- Hides three screw wells on the side arm of a pool robot, and comes off for repair.
- Sits in a round pocket, 57 mm across and 3.5 mm deep. Datum: the pocket's floor and axis.
- The wells open in that floor, 7.6 mm wide and 22.8 mm from the axis.
- On the axis the floor has a 2.3 mm hole through 5 mm of plastic. A gear turns 0.3 mm behind it, so nothing may come through.
- A bumper beside it stands 8 mm above the datum; stay below that.
- Knocks, chlorinated water, sun.
- 40,000 a year, two a robot.

The gear behind the hole sets the fixing. A 2.9 x 6.5 mm screw under a 1.6 mm seat leaves 4.9 mm in the 5 mm of plastic. But tapping screws of this length are made to ±0.8 mm, and one of 7.3 mm comes 0.7 mm through, where the gear is only 0.3 mm away. So the seat is 2.4 mm thick, which leaves 3.3 to 4.9 mm of screw in the plastic. The head sinks into an 11 mm well and stands 0.8 mm out of the face, 4.8 mm above the datum and still below the bumper.

The cap is an ABS moulding, 56 mm across; how it ages in the sun is to be tested. The 0.5 mm left round it in the pocket takes the mark of the gate on its edge, which then needs no trimming. It is 4 mm high, so it stands 0.5 mm out of the pocket and well below the bumper.

A solid disc 4 mm thick would sink as it cooled. It is hollow underneath instead, with a 2 mm roof and a 1.6 mm rim that rests on the pocket's floor along its edge.

CAD program (build123d, mm):

```python
"""Round cap. Hides the arm's screws. Origin on its underside."""

from build123d import *

SMALL_HOLE = 3.3
CAP_SEAT = 2.4  # keeps the longest screw, 7.3, off the gear
HUB_H = 20
ROUND_CAP_R = 28
CAP_WELL = 11


def turned(*corners):
    """A profile of (radius, height) corners revolved about z; a third number rounds that corner."""
    face = Face(Wire.make_polygon([(c[0], 0, c[1]) for c in corners]))
    for r, z, blend in (c for c in corners if len(c) > 2):
        face = face.fillet_2d(blend, [face.vertices().sort_by_distance((r, 0, z))[0]])
    return Solid.revolve(face, 360, Axis.Z)


def inward(points, distance, slopes=None):
    """A ring moved into its shell, square to the surface that rises along slopes."""
    slopes = slopes or [Vector(0, 0, 1)] * len(points)
    return [p - (points[(k + 1) % len(points)] - points[k - 1]).cross(slopes[k]).normalized() * distance for k, p in enumerate(points)]


def blend(a, corner, b, inset=0):
    """Rings on the curve from a to b that rounds the corner."""
    rings = []
    for t in (0, 0.25, 0.5, 0.75, 1):
        points = [p * (1 - t) ** 2 + q * 2 * t * (1 - t) + r * t * t for p, q, r in zip(a, corner, b)]
        rings.append(inward(points, inset, [(q - p) * (1 - t) + (r - q) * t for p, q, r in zip(a, corner, b)]))
    return rings


CAP_FLOOR = 16.5

top, hole, well = HUB_H + 0.5 - CAP_FLOOR, SMALL_HOLE / 2, CAP_WELL / 2
with BuildPart() as cap:
    add(turned((hole, 0), (well + 1.6, 0), (well + 1.8, top - 2), (ROUND_CAP_R - 1.7, top - 2), (ROUND_CAP_R - 1.6, 0), (ROUND_CAP_R, 0), (ROUND_CAP_R - 0.1, top, 0.8),
               (well, top), (well - 0.1, CAP_SEAT), (hole, CAP_SEAT)))

result = cap.part
```
